Eight of these hold the two end caps of an electric cylinder to its barrel. Their outer ends also receive M6 screws from the customer's machine or from the next housing, since both need the same four places.

- Each sits in a pocket 10.5 mm across and 22.2 mm deep, and must not stand out of it.
- Below the pocket is a 6.6 mm hole through a floor 9.8 mm thick in one cap and 6.3 mm in the other.
- Behind the floor the barrel has M6 threads, 18 mm deep.
- The M6 screw from outside may enter 16 mm.
- It is tightened from the open end of the pocket, to 10 N m.
- Working load: 525 N shared by four, 131 N each, push and pull.
- Indoor use, with some damp.
- 4,000 a year.

No standard screw has a thread in its head, so this one is turned from C45, hardened to class 8.8 and zinc plated.

The head is 10 mm across and 22 mm long and ends 0.2 mm below the cap's face. The 22 mm shank puts 12.2 mm into the barrel behind the thick floor and 15.7 mm behind the thin one, so it never bottoms in 18 mm.

Tightening governs the strength: 10 N m / (0.2 × 6 mm) gives 8.3 kN, or 414 MPa on 20.1 mm², against a yield of 640 MPa. The shank stays plain for 4 mm under the head and meets it in a 0.25 mm radius.

A 6 mm hexagon, 4 mm deep, shares the mouth with the M6 thread. The mouth is bored to 6.2 mm for 4.5 mm, so the thread starts below the hexagon. That leaves 11.5 mm of thread, and a short mounting screw will not reach it.

The model, in CadQuery:

```python
"""Cap screw."""

import math

import cadquery as cq

LEAD_IN = 0.5
EDGE = 0.3
CAP_HEAD_D, CAP_HEAD_L, CAP_SHANK_L = 10, 22, 22
CAP_SHANK_D, CAP_SHANK_LEAD_IN = 6, 0.7
CAP_HEX, CAP_HEX_L = 6, 4
CAP_MOUTH_D, CAP_MOUTH_L = 6.2, 4.5
CAP_THREAD_L, CAP_DRILL_L = 16, 19  # ISO 15552 size 40: the mounting threads are 16 deep
CAP_ROOT_R = 0.25
METRIC = {2.5: (0.45, 2.9, 4.5, 2), 3: (0.5, 3.4, 5.5, 2.5), 4: (0.7, 4.5, 7, 3), 5: (0.8, 5.5, 8.5, 4), 6: (1, 6.6, 10, 5)}


def tapped_hole(size, thread, drilled):
    """A blind tapped hole from z = 0 down, with the tap drill's end."""
    core = size - METRIC[size][0]
    return (
        cq.Workplane("XZ")
        .polyline([
            (0, 0),
            (size / 2, 0),
            (size / 2, -thread),
            (core / 2, -thread),
            (core / 2, -drilled),
            (0, -drilled - 0.18 * core),
        ])
        .close()
        .revolve(360, (0, 0, 0), (0, 1, 0))
    )


shank = (
    cq.Workplane("XY")
    .circle(CAP_SHANK_D / 2)
    .extrude(-CAP_SHANK_L)
    .faces("<Z")
    .chamfer(CAP_SHANK_LEAD_IN)
)
head = (
    cq.Workplane("XY")
    .circle(CAP_HEAD_D / 2)
    .extrude(CAP_HEAD_L)
    .faces("<Z")
    .chamfer(EDGE)
    .faces(">Z")
    .chamfer(LEAD_IN)
)

# the root of the head, where the shank meets it
root = CAP_SHANK_D / 2 + 0.1
screw = (
    head.union(shank)
    .edges(cq.selectors.BoxSelector((-root, -root, -0.1), (root, root, 0.1), boundingbox=True))
    .fillet(CAP_ROOT_R)
)

top = cq.Workplane("XY", origin=(0, 0, CAP_HEAD_L))
mouth = top.circle(CAP_MOUTH_D / 2).extrude(-CAP_MOUTH_L)
socket = top.polygon(6, CAP_HEX / math.cos(math.radians(30))).extrude(-CAP_HEX_L)

result = (
    screw.cut(tapped_hole(6, CAP_THREAD_L, CAP_DRILL_L).translate((0, 0, CAP_HEAD_L)))
    .cut(mouth)
    .cut(socket)
)
```
